Design the inlet half of a two-fan server module, the half that the hand grips. Datum: module centre, z = 0 at the outlet face. The body spans x = -67 to 68, y = ±33, z up to 48.

- Cover: snap windows on both long sides at x = -47.5, -16.5, 14.5 and 45.5, upper edges at z = 4.5, rim inside at y = ±32. At x = -65.4 its plug wall bears outward on you, z = 43.3 to 45.7. That wall turns the -y corner as far as x = -56.8, its top at z = 43.3 up to x = -61.6 and at z = 45.3 from there on, and two tabs 4 mm wide at y = -10 and -27 rise from it to z = 47.5. The rim reaches z = 6.5, on the -y side only as loops 11.4 mm wide round the windows.
- Fans: 60 mm square at x = ±31, z = 5 to 43, but only a 59 mm round duct from z = 8 to 40. Their rubber mounts, bore 2.8, stand on 50 mm squares and end at z = 45.1 when free; squeeze each by 0.3 mm, to z = 44.8.
- Cage: window edge at x = 51, z = 24, on the -y side; keying channel at +y, z = 45.5 to 48.5.

It must lock itself in the cage, free with a one-hand pinch under 15 N from the +x end, and take a 40 N pull. Air enters through z = 48; no 12 mm finger may. Orange, V-0, three mould slides at most. 100,000 a year.

One PC-ABS V0 moulding does the gripping, locking and guarding, so the latch needs no pivot or spring. The long walls are 1.9 mm, the face 2 mm.

The latch is cut from the -y wall: two strips 3.5 mm wide, thickened to 2.6 mm, with a tooth 2.3 mm high. It lies between z = 13.8 and 39.2, so it bends in between the fan's flanges. As a 36 mm cantilever it takes 1.5 N/mm, about 9 N at 5.8 mm. Its curved pad and the fixed grip opposite are 2.6 mm thick along the pull.

Eight hooks 6 mm wide carry 0.7 mm barbs. A 1.1 mm lip at the -x end holds the plug wall. Five teeth, 2.5 mm high, run in the keying channel.

Each grille has a 30 mm disc over the motor, one ring and nine curved spokes 1.8 mm wide. The widest gap is 8.3 mm. The discs take the gates. Pegs for the mounts are cored from outside against sink marks.

The model, in CadQuery:

```python
"""Shell."""

import math
import cadquery as cq

LENGTH, WIDTH, HEIGHT, CORNER, EDGE = 135, 66, 48, 1, 0.5
X0 = -67
X1, SIDE = X0 + LENGTH, WIDTH / 2
WALL, FACE, DRAFT, GAP = 1.9, 2, 0.5, 0.1
RIM_Z = 6.5
LEDGE_Z = 1
LIP_Z = 43.5
SEAM_Z = 3
SEAM_STEP = 0.2
FANS = (-31, 31)
WINDOW_R, WINDOW_W, RING_R, GRILLE_DRAFT, RIB_ROUND = 31.6, 57, 24.2, 2, 0.4
INLET_DISC_R, INLET_RIB, INLET_SPOKES = 15, 1.8, 9
SPOKE_CURVE = ((14, 20.5), (RING_R, 0), (32.5, -12))  # radius, angle
GATE_D, GATE_DIMPLE_D, DIMPLE_DEPTH = 1.6, 5, 0.5
CROSS = (6, 1.6)
CROSS_FLOOR = (4, 1.3)
CROSS_DEPTH = 2.3
DISH_D = 6.6
INLET_DISH = 0.5
KEYS, KEY_BASE, KEY_TIP, KEY_H, KEY_T = [-58.5 + 29 * i for i in range(5)], 6.6, 2.5, 2.5, 2
BOSS_R, BOSS_Z, PEG_D, PEG_H, PEG_TIP_D, PEG_TIP_H = 3.5, 3.2, 2.8, 0.4, 1.8, 4.4
HOOKS = [-47.5 + 31 * i for i in range(4)]
HOOK_W, HOOK_T, BARB, CATCH_Z, RELIEF_Z = 6, 0.9, 0.7, 4.5, 8.3
OVERTRAVEL = 0.2
LEAD_IN = (0.4, 0.8)
SKIRT_X = (-58, 65)
LOOP_W = 11.4
LOOP_ANGLE = 86
LOOP_PLAY = 0.7
EYE_W = 8.4
CHANNEL_FLOOR, CHANNEL_W, CHANNEL_DEPTH = 8, 10.4, 1.1
GRIP_Z, SCOOP_Y, FINGER_X, GRIP_R, GRIP_BAR, GRIP_ROOT, BOW_T = 27, 30, 51, 11, 2.5, 5.5, 2.6
LATCH_X, LATCH_Z, BRIDGE_X, LATCH_R, ARM_W, SLIT = 30, 26.5, 45, 9.2, 3.5, 1.8
TOOTH_W, TOOTH_H, TOOTH_RAMP, LATCH_SWING = 8, 2.3, 30, 9.5
ARM_T, PAD_X, SLIDE_Y = 2.6, 26, -29  # the latch is thickened from inside
SHOULDER_Y, STOP_X, STOP_T, STOP_W, STOP_LAP = -22.8, 65.2, 1.4, 6, 1.8  # a rib on the cover and one in the shell stop its bow
POST_X = -64
RETURN_X = -56.8
STEP_X = -61.7
STEP_Z = 45.5
TABS, TAB_W = (-10, -27), 4
LIP_T = 1.1  # the wall's tongue stands behind the shell's lip and takes the pull of unplugging
FAN_W = 60
HOLE_PITCH = 50
SLOPE = math.tan(math.radians(DRAFT))
INSIDE, CEILING, FOOT_Z = SIDE - WALL, HEIGHT - FACE, LEDGE_Z + OVERTRAVEL
HOOK_Y = INSIDE + HOOK_T
LATCH_ROOT, LATCH_H = (LATCH_X + CORNER, ARM_T / 2 - SIDE), LATCH_R + ARM_W
PEGS = [(x + i * HOLE_PITCH / 2, j * HOLE_PITCH / 2) for x in FANS for i in (-1, 1) for j in (-1, 1)]


def polar(r, angle):
    return r * math.cos(math.radians(angle)), r * math.sin(math.radians(angle))


def span(plane, x0, x1, y0, y1):
    """A rectangle between its limits, on the given workplane."""
    return plane.moveTo((x0 + x1) / 2, (y0 + y1) / 2).rect(x1 - x0, y1 - y0)


def flared(plane, x0, x1, y0, y1, amount):
    """A block on a rectangle between its limits, widening with the draft."""
    grow = amount * SLOPE
    far = span(plane, x0, x1, y0, y1).workplane(offset=amount)
    return span(far, x0 - grow, x1 + grow, y0 - grow, y1 + grow).loft()


def rounded(x, y, width, height):
    """A rectangle about (x, y) with round corners."""
    return cq.Sketch().push([(x, y)]).rect(width, height).reset().vertices().fillet(CORNER)


def placed(tool, locations):
    """Copies of a solid at the locations."""
    return cq.Workplane(obj=cq.Compound.makeCompound([tool.val().moved(loc) for loc in locations]))


def turned(points):
    """A solid about Z from (radius, height) points."""
    return cq.Workplane("XZ").polyline(points).close().revolve(360, (0, 0, 0), (0, 1, 0))


def envelope(top):
    """The carrier's drafted block, from the floor up."""
    return cq.Workplane().placeSketch(rounded((X0 + X1) / 2, 0, LENGTH, WIDTH)).extrude(top, taper=DRAFT)


def room(top, x0, x1):
    """The drafted room between the shell's long walls."""
    return span(cq.Workplane(), x0, x1, -INSIDE, INSIDE).extrude(top, taper=DRAFT)


def curved_spoke():
    """The outline of one spoke; its ends lie within the disc and beyond the window."""
    points = [cq.Vector(*polar(r, -angle)) for r, angle in SPOKE_CURVE]
    arc = cq.Edge.makeThreePointArc(*points)
    center, half = arc.arcCenter(), INLET_RIB / 2 / arc.radius()
    a = [center + (p - center) * (1 - half) for p in points]
    b = [center + (p - center) * (1 + half) for p in points]
    return cq.Wire.assembleEdges([
        cq.Edge.makeThreePointArc(a[0], a[1], a[2]),
        cq.Edge.makeLine(a[2], b[2]),
        cq.Edge.makeThreePointArc(b[2], b[1], b[0]),
        cq.Edge.makeLine(b[0], a[0]),
    ])


def grille(disc_r, rings, rib, spoke, count):
    """The air openings over one fan, rounded at the outer face (z = 0) and drafted from it."""
    openings = cq.Sketch().circle(WINDOW_R).rect(WINDOW_W, WINDOW_W, mode="i")
    for r in rings:
        openings = openings.circle(r + rib / 2, mode="s").circle(r - rib / 2)
    openings = openings.circle(disc_r, mode="s")
    for i in range(count):
        openings = openings.face(spoke, angle=i * 360 / count, mode="s")
    openings = openings.clean().vertices().fillet(EDGE)  # round corners for the mould

    plate = (
        cq.Workplane()
        .circle(WINDOW_R + 1)
        .extrude(FACE + GAP)
        .cut(cq.Workplane().placeSketch(openings).extrude(FACE + 2 * GAP, taper=GRILLE_DRAFT))
    )
    rims = [edge for wire in plate.faces("<Z").val().innerWires() for edge in wire.Edges()]
    plate = plate.newObject(rims).fillet(RIB_ROUND)
    return cq.Workplane().circle(WINDOW_R + 0.8).extrude(FACE + GAP).cut(plate)


def peg():
    """Boss and peg for a rubber mount, which grips the root alone; the outer face is z = 0."""
    r, tip, z, top = PEG_D / 2, PEG_TIP_D / 2, BOSS_Z + PEG_H, BOSS_Z + PEG_TIP_H
    return turned([(0, FACE), (BOSS_R, FACE), (BOSS_R - GAP, BOSS_Z), (r, BOSS_Z), (r, z), (tip + GAP, z + EDGE), (tip, top - EDGE), (EDGE, top), (0, top)])


def cross(dish):
    """The cored back of a peg, in a shallow dish."""
    bar = cq.Workplane().rect(*CROSS).workplane(offset=CROSS_DEPTH).rect(*CROSS_FLOOR).loft()
    return bar.union(bar.rotate((0, 0, 0), (0, 0, 1), 90)).union(cq.Solid.makeCone(DISH_D / 2, 0, dish))


def gate_dimple():
    r = GATE_D / 2
    return turned([(r, 0), (GATE_DIMPLE_D / 2, 0), (2 * r, DIMPLE_DEPTH), (r, DIMPLE_DEPTH)])


def tabs(play, top, reach):
    """The notches in the shell for the plug wall's two tabs."""
    z = LIP_Z - OVERTRAVEL
    plane = cq.Workplane(origin=(0, 0, z))
    for y in TABS:
        plane = span(plane, X0 + z * SLOPE - reach, POST_X - z * SLOPE + 2 * play, y - TAB_W / 2 - play, y + TAB_W / 2 + play)
    return plane.extrude(top - z, taper=DRAFT)


def lead_in():
    """The chamfer inside the shell's foot and hooks."""
    depth, height = LEAD_IN
    low, high = INSIDE + depth, INSIDE - GAP
    points = [(-low, FOOT_Z), (low, FOOT_Z), (high, FOOT_Z + height), (-high, FOOT_Z + height)]
    return cq.Workplane("YZ").polyline(points).close().extrude(LENGTH, both=True)


def latch_pad():
    """What thickens the latch from inside; its chamfer leads it past the fan's flange."""
    low, high = LATCH_Z - LATCH_H, LATCH_Z + LATCH_H
    inner = lambda z: (ARM_T + z * SLOPE - SIDE, z)
    points = [(-INSIDE, low), inner(low + 1), inner(high), (-INSIDE, high)]
    return cq.Workplane("YZ", origin=(PAD_X, 0, 0)).polyline(points).close().extrude(X1 - BOW_T - PAD_X)


def pad_relief():
    """Draft for the slide that runs in above the latch's pad."""
    z = LATCH_Z + LATCH_H + EDGE
    return flared(cq.Workplane("YZ", origin=(PAD_X, 0, 0)), z * SLOPE - INSIDE, SLIDE_Y, z, CEILING, X1 - PAD_X)


def latch_stop():
    """A rib from the ceiling to the bow's nearer shoulder."""
    z, swing = LATCH_Z + LATCH_H - STOP_LAP, math.radians(LATCH_SWING)
    y = LATCH_ROOT[1] + (STOP_X - LATCH_ROOT[0]) * math.tan(swing) + (SHOULDER_Y - LATCH_ROOT[1]) / math.cos(swing)
    return flared(cq.Workplane(origin=(0, 0, z)), STOP_X - STOP_T, STOP_X, y, y + STOP_W, CEILING - z)


def make_shell():
    front = cq.Workplane("XZ", origin=(0, -FAN_W / 2, 0))
    back = cq.Workplane("XZ", origin=(0, FAN_W / 2, 0))
    end = cq.Workplane("YZ", origin=(X1 - 2 * BOW_T, 0, 0))
    hooks = [cq.Location((x, 0, 0)) for x in HOOKS]

    # the latch end, less the two finger bows
    opening = (
        room(CEILING, 0, X1 + 1)
        .cut(end.moveTo(SCOOP_Y, GRIP_Z).ellipse(GRIP_R + GRIP_BAR, GRIP_R + GRIP_ROOT).extrude(3 * BOW_T))
        .cut(end.moveTo(-SCOOP_Y, LATCH_Z).circle(LATCH_H).extrude(3 * BOW_T))
        .cut(span(end, -SCOOP_Y - 2 * WALL, SHOULDER_Y, LATCH_Z - LATCH_H, LATCH_Z + LATCH_H).extrude(3 * BOW_T))
    )

    part = (
        envelope(HEIGHT)
        .faces(">Z")
        .edges()
        .fillet(EDGE - GAP)
        .cut(room(CEILING, X0 + LIP_T, X1 - BOW_T))
        .cut(room(LIP_Z, X0 - 1, 0))
        .cut(opening)
        .cut(cq.Workplane().box(3 * LENGTH, 3 * WIDTH, 2 * FOOT_Z))
        .cut(tabs(GAP, HEIGHT + 1, 1))
        .cut(lead_in())
        .cut(pad_relief())
        .union(latch_pad())
        .union(latch_stop())
    )

    # The steps along both feet; beside the back hooks a skirt runs down inside the cover's rim
    z, y = RIM_Z + OVERTRAVEL, SIDE - SEAM_STEP
    steps = cq.Workplane("YZ").polyline([(HOOK_Y, 0), (SIDE, 0), (SIDE, RELIEF_Z), (y, RELIEF_Z), (y, z), (HOOK_Y, z)]).close()
    part = part.cut(span(steps, -SIDE, -y, 0, SEAM_Z).extrude(LENGTH, both=True))

    # Back wall: channels, reliefs beside the hooks, finger opening
    a, b = CHANNEL_FLOOR / 2, CHANNEL_W / 2
    channel = (
        cq.Workplane(origin=(0, HOOK_Y, 0))
        .polyline([(-a, 0), (a, 0), (b, CHANNEL_DEPTH), (0, WALL), (-b, CHANNEL_DEPTH)])
        .close()
        .extrude(HEIGHT)
    )
    relief = (
        back.rarray((CHANNEL_W + HOOK_W) / 2, 1, 2, 1)
        .rect((CHANNEL_W - HOOK_W) / 2, 2 * RELIEF_Z)
        .extrude(-2 * WALL)
    )
    part = (
        part.cut(placed(channel, hooks))
        .cut(placed(relief, hooks))
        .cut(span(back, X0, SKIRT_X[0], 0, RIM_Z + OVERTRAVEL).extrude(-2 * WALL))
        .cut(span(back, SKIRT_X[1], X1, 0, RIM_Z + OVERTRAVEL).extrude(-2 * WALL))
        .cut(span(back, FINGER_X, X1, GRIP_Z - GRIP_R, GRIP_Z + GRIP_R).extrude(-2 * WALL))
    )

    # Front wall: room for the cover's corner and loops, latch
    x = RETURN_X + GAP
    corner = (
        front.polyline([(X0, 0), (x, 0), (x - STEP_Z * SLOPE, STEP_Z), (STEP_X, STEP_Z), (STEP_X, LIP_Z), (X0, LIP_Z)])
        .close()
        .extrude(2 * WALL)
    )
    b, h = (LOOP_W + LOOP_PLAY) / 2, RIM_Z + LOOP_PLAY
    t = b - h / math.tan(math.radians(LOOP_ANGLE))
    loop = (
        front.polyline([(-b, 0), (b, 0), (t, h), (-t, h)])
        .close()
        .extrude(2 * WALL)
        .cut(front.rect(HOOK_W, 2 * RELIEF_Z).extrude(2 * WALL))
    )
    eye = cq.Workplane("XZ", origin=(0, -HOOK_Y, 0)).rect(EYE_W, 2 * h).extrude(WALL)
    windows = front.placeSketch(
        rounded((LATCH_X + BRIDGE_X) / 2, LATCH_Z, BRIDGE_X - LATCH_X, 2 * LATCH_R),
        rounded(X1, LATCH_Z, 2 * (X1 - FINGER_X), 2 * LATCH_R),
    ).extrude(2 * WALL)
    slits = (
        front.pushPoints([(X1, LATCH_Z + i * (LATCH_H + SLIT / 2)) for i in (-1, 1)])
        .slot2D(2 * (X1 - LATCH_X), SLIT)
        .extrude(2 * WALL)
    )
    part = (
        part.cut(corner)
        .cut(placed(loop, hooks))
        .cut(windows)
        .cut(slits)
        .cut(placed(eye, hooks))
        .cut(end.moveTo(SCOOP_Y, GRIP_Z).circle(GRIP_R).extrude(2 * BOW_T))
        .cut(end.moveTo(-SCOOP_Y, LATCH_Z).circle(LATCH_R).extrude(2 * BOW_T))
    )
    y, ramp = HEIGHT / 2 * SLOPE - SIDE, TOOTH_H / math.tan(math.radians(TOOTH_RAMP))
    x = FINGER_X - EDGE
    tooth = (
        cq.Workplane(origin=(0, 0, HEIGHT / 2))
        .polyline([(x - ramp, y + EDGE), (x - ramp, y), (x, y - TOOTH_H), (FINGER_X, y - TOOTH_H), (FINGER_X, y + EDGE)])
        .close()
        .extrude(TOOTH_W / 2, both=True)
    )
    part = part.union(tooth)

    # Barbs and key teeth
    barb = (
        cq.Workplane("YZ")
        .polyline([(HOOK_Y, FOOT_Z), (HOOK_Y + BARB, CATCH_Z - 1), (HOOK_Y + BARB, CATCH_Z), (HOOK_Y, CATCH_Z)])
        .close()
        .extrude(HOOK_W / 2, both=True)
    )
    b, t = KEY_BASE / 2, KEY_TIP / 2
    key = (
        cq.Workplane(origin=(0, SIDE - HEIGHT * SLOPE, HEIGHT - KEY_T))
        .polyline([(-b, -EDGE), (b, -EDGE), (b, 0), (t, KEY_H), (-t, KEY_H), (-b, 0)])
        .close()
        .extrude(KEY_T)
    )
    part = (
        part.union(placed(barb, hooks))
        .union(placed(barb.mirror("XZ"), hooks))
        .union(placed(key, [cq.Location((x, 0, 0)) for x in KEYS]))
    )

    # Inlet face
    mounts = [cq.Location((x, y, HEIGHT), (1, 0, 0), 180) for x, y in PEGS]
    fans = [cq.Location((x, 0, HEIGHT), (1, 0, 0), 180) for x in FANS]
    return (
        part.union(placed(peg(), mounts))
        .cut(placed(cross(INLET_DISH), mounts))
        .cut(placed(grille(INLET_DISC_R, [RING_R], INLET_RIB, curved_spoke(), INLET_SPOKES), fans))
        .cut(placed(gate_dimple(), fans))
    )


result = make_shell()
```
